We adjust a shock absorber's compression damping by throttling oil at a 3 mm hole, and this is the moving part. Zero is the hole's sharp edge; positive is outward, toward the knob.

The part goes in from the hole's end before the seat is fitted. Its housing has a 7.25 mm bore up to +7, a 6.5 mm bore from +8 to a shoulder at +17, then an M6 x 0.75 thread to +26.5. Oil enters through a 3 mm cross hole at +4.5. The knob, on the outer end, has a 5 mm wide slot from +27 to +29 and is held by an M3 x 8 countersunk screw. From shut to fully open is two turns, 1.5 mm; as delivered it stands 0.25 mm open. Oil at up to 80 bar must neither leak out nor let the rider unscrew the part completely. Outdoor use, 1,500 a year.

The point is a cone from 1.2 to 4.2 mm over 4 mm. It closes the 3 mm hole 2.4 mm above its tip, and 1.5 mm of lift opens about 4.3 mm², so the change is gradual. A 4.2 mm stem leaves room for oil from the cross hole.

Above it a 6.4 mm body runs in the 6.5 mm bore, with an O-ring of 1.5 mm cord in a 4.1 mm groove. The body ends in a collar that meets the housing's shoulder after 1.25 mm of outward travel, so the needle can't be unscrewed past it. The thread is smaller than the bore, which lets it all go in from the seat's end.

Eighty bar on 6.5 mm is 265 N, or 20 MPa at the groove. Stainless 303 is chosen for rust and clean turning. Point and groove are cut in one chucking, so that they run true. Two flats, 4.95 mm across, fit the knob's slot, and an M3 hole takes its screw.

The model, in FreeCAD:

```python
"""Compression needle, drawn 0.25 mm open. The hole's sharp edge, the brief's zero, is at Z = 104 here; +Z is outward."""

import FreeCAD as App
import Part
from FreeCAD import Vector

NEEDLE_THREAD = (6, 0.75)
PLAY = 0.1
GLAND = {1.5: (1.2, 2), 2.5: (2, 3.3)}  # O-ring cord: groove depth and width
STEM_D, TIP_D, TAPER_L, TAPER_SHUT = 4.2, 1.2, 4, 2.4  # the last: how far above its tip the cone shuts the hole
VALVE_CHAMBER_D, VALVE_STOP_Z, VALVE_SEAT_Z, VALVE_FEED_D, VALVE_FEED_Z = 6.5, 121, 104, 3, 108.5
COMPRESSION_IN, COMPRESSION_OUT = 0.25, 1.25  # the needle's travel each way
DRIVE_AF = 5
DRIVE_Z = 131
DRIVE_TOP = 133
COMPRESSION_SEAL_Z = 115.5
SCREW_THREAD = (3, 0.5)
SCREW_TAP_L = 6.5


def relief(thread):
    """The diameter of the run-out groove of an outside thread."""
    return thread[0] - 1.4 * thread[1]


def tap_drill(thread):
    return thread[0] - thread[1]


d, thread, collar = VALVE_CHAMBER_D - PLAY, NEEDLE_THREAD[0], VALVE_STOP_Z - COMPRESSION_OUT
root, head = relief(NEEDLE_THREAD), VALVE_FEED_Z + VALVE_FEED_D
tip = VALVE_SEAT_Z + COMPRESSION_IN - TAPER_SHUT

# The turned outline, with its chamfers
outline = [
    (0, tip),
    (TIP_D / 2, tip),
    (STEM_D / 2, tip + TAPER_L),
    (STEM_D / 2, head),
    (d / 2 - 0.4, head),
    (d / 2, head + 0.4),
    (d / 2, collar),
    (root / 2, collar),
    (root / 2, collar + 1.5),
    (thread / 2, collar + 2),
    (thread / 2, DRIVE_TOP - 0.5),
    (thread / 2 - 0.5, DRIVE_TOP),
    (0, DRIVE_TOP),
    (0, tip),
]
profile = Part.Face(Part.makePolygon([Vector(x, 0, z) for x, z in outline]))
body = profile.revolve(Vector(0, 0, 0), Vector(0, 0, 1), 360)

# An O-ring's groove
depth, width = GLAND[1.5]
gland_base = Vector(0, 0, COMPRESSION_SEAL_Z - width / 2)
gland = Part.makeCylinder((VALVE_CHAMBER_D + 1) / 2, width, gland_base).cut(
    Part.makeCylinder(VALVE_CHAMBER_D / 2 - depth, width, gland_base)
)
body = body.cut(gland)

# Two flats for the drive
across, flats_z = DRIVE_AF - PLAY / 2, DRIVE_Z - 0.2
for y in (across / 2, -across / 2 - d):
    body = body.cut(Part.makeBox(2 * d, d, DRIVE_TOP - flats_z, Vector(-d, y, flats_z)))

# The screw's blind thread, with its run-out
drill_l = SCREW_TAP_L + 1.5
bore = Part.makeCylinder(SCREW_THREAD[0] / 2, SCREW_TAP_L, Vector(0, 0, DRIVE_TOP - SCREW_TAP_L))
drill = Part.makeCylinder(tap_drill(SCREW_THREAD) / 2, drill_l, Vector(0, 0, DRIVE_TOP - drill_l))
result = body.cut(bore).cut(drill)

Part.show(result)
```
